To clamp a copper wire of 2.5 to 35 mm2, up to about 8 mm across, this part pulls it against a fixed copper bar 9 mm wide and 2 mm thick. It loops round both. A steel nut, 10 x 10 mm and 6 mm thick, closes its open end, laser-welded to both side walls, and an M6 screw in that nut pushes on the bar with up to 2.8 kN. The loop must slide 11 mm in a plastic pocket that is 14.4 mm wide and 10.7 mm high and keeps it from turning. The gap for the wire should open to more than 11 mm and close to under 1 mm. The shop bends strip up to 2 mm thick, and 200,000 are needed a year.

The whole clamping force goes round this loop, so it is steel: a strip 10 mm wide and 2 mm thick, the shop's limit, folded into a U. It is 10 mm wide inside to take the nut and 14 mm outside to slide in the pocket.

Between nut and floor the window is 14 mm high. With the 2 mm bar inside, that leaves room for the 11.7 mm opening.

The two side walls carry a pull of 2800 / 40 = 70 MPa, which is easy. The floor is the hard-worked place. With rigid ends its corners would take 2800 x 12 / 8 = 4200 N mm, but the walls are no thicker than the floor and give, so the corners take only 4200 / (1 + 14 / 24) = 2650 N mm. That leaves 2800 x 12 / 4 - 2650 = 5750 N mm at the middle, and on a section modulus of 6.7 mm3 this is about 860 MPa. The walls are bent too, most where they meet the floor, and reach 2650 / 6.7 + 70, about 470 MPa there. Soft DC01 would bend at both places, so the cage is case-hardened, and a clamping test at full torque has to confirm it. The nut is welded in before the hardening, because a hardened skin would crack at the weld. Zinc plating keeps off rust. It comes last, and the cage is baked straight after it, because the hard skin takes up hydrogen in the bath and could crack later under load.

The floor is a shallow V, 10 degrees each side, which centres a thin wire under the screw.

The model, in FreeCAD:

```python
"""Terminal cage."""

from math import cos, radians, tan
import FreeCAD as App
import Part
from FreeCAD import Vector

CAGE_L, CAGE_T, NUT_H = 10, 2, 6
CAGE_W, CAGE_H = 10, 14  # its window
CAGE_VEE = 10
CAGE_X, CAGE_APEX = (CAGE_W + CAGE_T) / 2, CAGE_T / 2 + 0.2
CAGE_SIDE = CAGE_APEX - CAGE_X * tan(radians(CAGE_VEE))
CAGE = ([(-CAGE_X, -CAGE_H - NUT_H), (-CAGE_X, CAGE_SIDE), (0, CAGE_APEX), (CAGE_X, CAGE_SIDE), (CAGE_X, -CAGE_H - NUT_H)], [1, 12, 1], CAGE_T, CAGE_L)


def side(points, radii, offset):
    """Edges of a polyline with rounded corners, moved to its left by offset."""
    def left(point, along):
        return point + Vector(-along.y, along.x, 0).normalize() * offset

    edges = []
    start = left(points[0], points[1] - points[0])
    for before, corner, after, r in zip(points, points[1:], points[2:], radii):
        u = (corner - before).normalize()
        v = (after - corner).normalize()
        half = u.getAngle(v) / 2
        reach = r * tan(half)  # from the corner to the ends of its arc
        a = left(corner - u * reach, u)
        mid = left(corner + (v - u).normalize() * (r / cos(half) - r), u + v)
        b = left(corner + v * reach, v)
        edges += [Part.LineSegment(start, a).toShape(), Part.Arc(a, mid, b).toShape()]
        start = b
    end = left(points[-1], points[-1] - points[-2])
    edges.append(Part.LineSegment(start, end).toShape())
    return edges


def strip(corners, radii, thickness, width):
    points = [Vector(x, y, -width / 2) for x, y in corners]
    bends = [r + thickness / 2 for r in radii]
    outer = side(points, bends, thickness / 2)
    inner = side(points, bends, -thickness / 2)
    first, last = [
        Part.makeLine(outer[i].Vertexes[i].Point, inner[i].Vertexes[i].Point)
        for i in (0, -1)
    ]
    profile = Part.Wire(outer + [last] + inner[::-1] + [first])
    return Part.Face(profile).extrude(Vector(0, 0, width))


result = strip(*CAGE)
Part.show(result)
```
